For the suction gripper on a small robot we need the piece that carries its two cups. It picks flat mouldings of up to 0.5 kg.

The datum is the centre of the flat, 50 mm round face that it bolts to. Four M6 cap screws on a 40 mm circle, at 45 degrees, pass through your part into the robot. A 6 mm pin stands 20 mm out along x. The cups are 20 mm bellows with M5 stems 4 mm long. They sit at 118 mm each way along x and face away from the robot. Each cup has its own vacuum line, which ends in an M5 fitting with a 4 mm thread. Hoses arrive from the +y side.

Allow 20 N at each cup. Nothing may stand out beyond the cups' mounting face, and every gram counts against the robot's payload. Quantity: 1,500 a year.

The shape is a flat bar, 260 mm long and 12.7 mm thick. It has a 56 mm disc in the middle for the bolt face and 16 mm arms out to the cups. I cut it by laser from 6061-T6 plate, then drill, tap and tumble it.

Strength hardly matters. At the disc's edge 20 N acts on a 90 mm lever, and 1,800 / 430 mm³ gives about 4 MPa. The tip moves less than 0.05 mm. The thickness comes from the holes: the M6 heads sink 6.7 mm, so they lie below the face, and 6 mm stays under them.

Each cup screws into an M5 thread in the face. A second M5 thread enters from the +y edge, 5 mm above the bolting face, and runs into the first. The bar is thus its own air passage, and no tee or bracket is needed. A reamed 6 mm hole takes the pin, which fixes the bar's place and lets it go on one way round only. The fine angle is left to the screws: 0.3 mm of play to each side, 37 mm from the pin, allows about half a degree either way, or 1.1 mm at the farther cup. The brief asks for nothing closer.

The model, in build123d:

```python
"""Tool bar."""

import math
from typing import NamedTuple
from build123d import *

def polar(radius, angle, centre=(0, 0)):
    return (centre[0] + radius * math.cos(math.radians(angle)), centre[1] + radius * math.sin(math.radians(angle)))


def ring(diameter, count, first=0, centre=(0, 0)):
    return [polar(diameter / 2, first + 360 * k / count, centre) for k in range(count)]


def abreast(*points):
    """The points and their mirror images across the y axis."""
    return [(side * x, y) for x, y in points for side in (1, -1)]


def heading(a, b):
    return math.degrees(math.atan2(b[1] - a[1], b[0] - a[0]))


PITCH = {3: 0.5, 4: 0.7, 5: 0.8, 6: 1, 8: 1.25, 10: 1, 12: 1.75, 16: 1.5, 20: 1.5}  # plugs, plungers and glands have fine threads
CLEAR = {3: 3.4, 4: 4.5, 5: 5.5, 6: 6.6, 8: 9, 12: 13}
SINK = {3: 6.5, 4: 8, 5: 9.5, 6: 11}
MARK_DEPTH = 0.8  # of a V notch; this part has none
FLANGE_BOLTS, FLANGE_DOWEL = ring(40, 4, 45), [(20, 0)]
TOOL_BAR = (260, 16, 12.7)
CUP_SPAN = 236
FLIP = Rot(180, 0, 0)
ROOF = Plane((0, 0, 0), (-1, 0, 0), (0, 1, 0))


class Level(NamedTuple):
    """A face at z over a plane, which looks to the plane's upper side (1) or lower side (-1)."""
    z: float
    side: int
    plane: Plane

    def at(self, point):
        return Location(self.plane) * Pos(*point, self.z) * (Location() if self.side > 0 else FLIP)


def top(z, plane=Plane.XY):
    return Level(z, 1, plane)


class Flat(NamedTuple):
    """A milled face; all that stands on it within the window (x0, y0, x1, y1) goes."""
    level: Level
    window: tuple = (-500, -500, 500, 500)
    high: float = 12


class Holes(NamedTuple):
    """Drilled holes. kind: plain, tapped or reamed. sink: diameter and height of a counterbore or spot face that ends on the level."""
    level: Level
    points: list
    d: float
    deep: float
    kind: str = "plain"
    sink: tuple = None


class Seat(NamedTuple):
    """A stepped bore: (diameter, depth) for each step; the diameters in fits are fine-bored, with a lead-in."""
    level: Level
    at: tuple
    steps: tuple
    fits: tuple = ()
    high: float = 0


class Stub(NamedTuple):
    """A stepped journal that ends on the level: (diameter, depth) for each step."""
    level: Level
    steps: tuple


class Groove(NamedTuple):
    """What a disc cutter takes from a bore, from the level up: a circlip's groove, or a seat behind a shoulder."""
    level: Level
    at: tuple
    d: float
    width: float
    cutter: float


class Mark(NamedTuple):
    """A V notch from a to b."""
    level: Level
    a: tuple
    b: tuple


def tapped(level, points, size, deep, sink=None):
    return Holes(level, points, size, deep, "tapped", sink)


def clearance(level, points, size, deep, sunk=0):
    return Holes(level, points, CLEAR[size], deep, "plain", (SINK[size], sunk) if sunk else None)


def shifted(points, by):
    return [(x + by[0], y + by[1]) for x, y in points]


def loop(circles, grow=0):
    """The face inside a band that runs anticlockwise round the circles (x, y, r); a negative radius is a hollow bend."""
    circles = [(Vector(x, y), r + grow) for x, y, r in circles]
    normals = []
    for (a, ra), (b, rb) in zip(circles, circles[1:] + circles[:1]):
        normals.append(heading(tuple(a), tuple(b)) - math.degrees(math.acos((ra - rb) / (b - a).length)))
    edges = []
    for k, (centre, r) in enumerate(circles):
        start, end = normals[k - 1], normals[k]
        sweep = (end - start) % 360 if r > 0 else -((start - end) % 360)
        arc = [centre + Vector(polar(r, start + sweep * part)) for part in (0, 0.5, 1)]
        after, after_r = circles[(k + 1) % len(circles)]
        edges += [Edge.make_three_point_arc(*arc), Edge.make_line(arc[2], after + Vector(polar(after_r, end)))]
    return Face(Wire(edges))


def section(points):
    """A face in the XZ plane through (x, z) or (x, z, corner radius)."""
    face = Face(Wire.make_polygon([(p[0], 0, p[1]) for p in points]))
    for x, z, radius in (p for p in points if len(p) == 3):
        face = face.fillet_2d(radius, [face.vertices().sort_by_distance((x, 0, z))[0]])
    return face


def spun(points, place=Location()):
    return Solid.revolve(section(points), 360, Axis.Z).moved(place)


def slab(points, half=300, place=Location()):
    """A side profile, extruded to both sides."""
    return Solid.extrude(section(points), (0, 2 * half, 0)).moved(place * Pos(0, -half, 0))


def drill_size(holes):
    return {"plain": holes.d, "tapped": round(holes.d - PITCH.get(holes.d, 0) + 0.01, 1), "reamed": round(holes.d - (0.2 if holes.d < 13 else 0.5), 1)}[holes.kind]


def drill_depth(holes):
    return holes.deep + {"plain": 0, "tapped": 2 * PITCH.get(holes.d, 0), "reamed": 1}[holes.kind]


def cutters(feature):
    """The solids that a machined feature takes away."""
    level = feature.level
    if isinstance(feature, Holes):
        r, core, end = feature.d / 2, drill_size(feature) / 2, -drill_depth(feature)
        mouth = [(0, feature.sink[1]), (feature.sink[0] / 2, feature.sink[1]), (feature.sink[0] / 2, 0)] if feature.sink else [(0, 0)]
        step = [(r, -feature.deep), (core, -feature.deep)] if core < r else []
        shank = [(r, 0), *step, (core, end), (0, end - 0.6 * core)] if r else [(0, 0)]
        return [spun(mouth + shank, level.at(p)) for p in feature.points]
    if isinstance(feature, Seat):
        points, z = [(0, feature.high)], feature.high
        for d, deep in feature.steps:
            points += [(d / 2 + 0.5, z), (d / 2, z - 0.5)] if d in feature.fits and z <= 0 else [(d / 2, z)]
            points.append((d / 2, z := -deep))
        return [spun([*points, (0, z)], level.at(feature.at))]
    if isinstance(feature, Stub):
        steps = tuple((d, -deep) for d, deep in feature.steps)
        (first, _), (last, floor) = steps[0], steps[-1]
        edge = [(d / 2, z) for (d, low), high in zip(steps, (-0.5, *(z for _, z in steps))) for z in (high, low)]
        return [spun([(first / 2 - 0.5, 0), *edge, (last / 2 + 4, floor), (last / 2 + 4, 0)], level.at((0, 0)))]
    if isinstance(feature, Groove):
        return [Solid.make_cylinder(feature.d / 2, feature.width).moved(level.at(feature.at))]
    if isinstance(feature, Mark):
        half, vee = math.dist(feature.a, feature.b) / 2, [(0, -MARK_DEPTH), (2 * MARK_DEPTH, MARK_DEPTH)]
        place = Location(level.plane.offset(level.z)) * Pos(*feature.a) * Rot(0, 0, heading(feature.a, feature.b)) * (Location() if level.side > 0 else FLIP)
        return [slab([*vee, (-2 * MARK_DEPTH, MARK_DEPTH)], half, place * Pos(half, 0) * Rot(0, 0, 90)), spun([*vee, (0, MARK_DEPTH)], place * Pos(0, 0, 0.03))]
    if isinstance(feature, Flat):
        x0, y0, x1, y1 = feature.window
        face = Face(Wire.make_polygon([(x0, y0), (x1, y0), (x1, y1), (x0, y1)]))
    else:
        face = loop(feature.outline)
    return [Solid.extrude(face, (0, 0, level.side * feature.high)).moved(Location(level.plane.offset(level.z)))]


def machine(features):
    """Cuts the features from the part that is being built."""
    for feature in features:
        add(cutters(feature), mode=Mode.SUBTRACT)


class Plate(NamedTuple):
    """A flat piece from z = 0 up: cut holes as (points, diameter), cut windows as outlines, what is machined afterwards, and the radius of tabs round the holes."""
    outline: list
    thick: float
    holes: tuple = ()
    windows: tuple = ()
    cuts: tuple = ()
    tabs: float = 0


def openings(piece):
    """The faces of a plate's windows, less its tabs."""
    tabs = [Face(Wire.make_circle(piece.tabs)).moved(Pos(*p)) for points, _ in piece.holes for p in points if piece.tabs]
    return [loop(window).cut(*tabs).face() if tabs else loop(window) for window in piece.windows]


CUPS_AT = abreast((CUP_SPAN / 2, 0))
TOOL_PORTS = top(TOOL_BAR[1] / 2, ROOF)
TOOL_ARM = [((TOOL_BAR[0] - TOOL_BAR[1]) / 2, 0, TOOL_BAR[1] / 2), (34, TOOL_BAR[1] / 2 + 10, -10), (0, 0, 28), (-34, TOOL_BAR[1] / 2 + 10, -10)]
GRIPPER_BAR = Plate([(side * x, side * y, r) for side in (1, -1) for x, y, r in TOOL_ARM], TOOL_BAR[2], cuts=(
    clearance(top(6), FLANGE_BOLTS, 6, 7, sunk=7), Holes(top(TOOL_BAR[2]), FLANGE_DOWEL, 6, 14, "reamed"), tapped(top(TOOL_BAR[2]), CUPS_AT, 5, 6),
    tapped(TOOL_PORTS, shifted(CUPS_AT, (0, 5)), 5, 5.5)))
piece = GRIPPER_BAR

windows = openings(piece)
with BuildPart() as part:
    with BuildSketch():
        add(loop(piece.outline))
        for window in windows:
            add(window, mode=Mode.SUBTRACT)
        for points, diameter in piece.holes:
            with Locations(*points):
                Circle(diameter / 2, mode=Mode.SUBTRACT)
    extrude(amount=piece.thick, dir=(0, 0, 1))
    machine(piece.cuts)

result = part.part
```
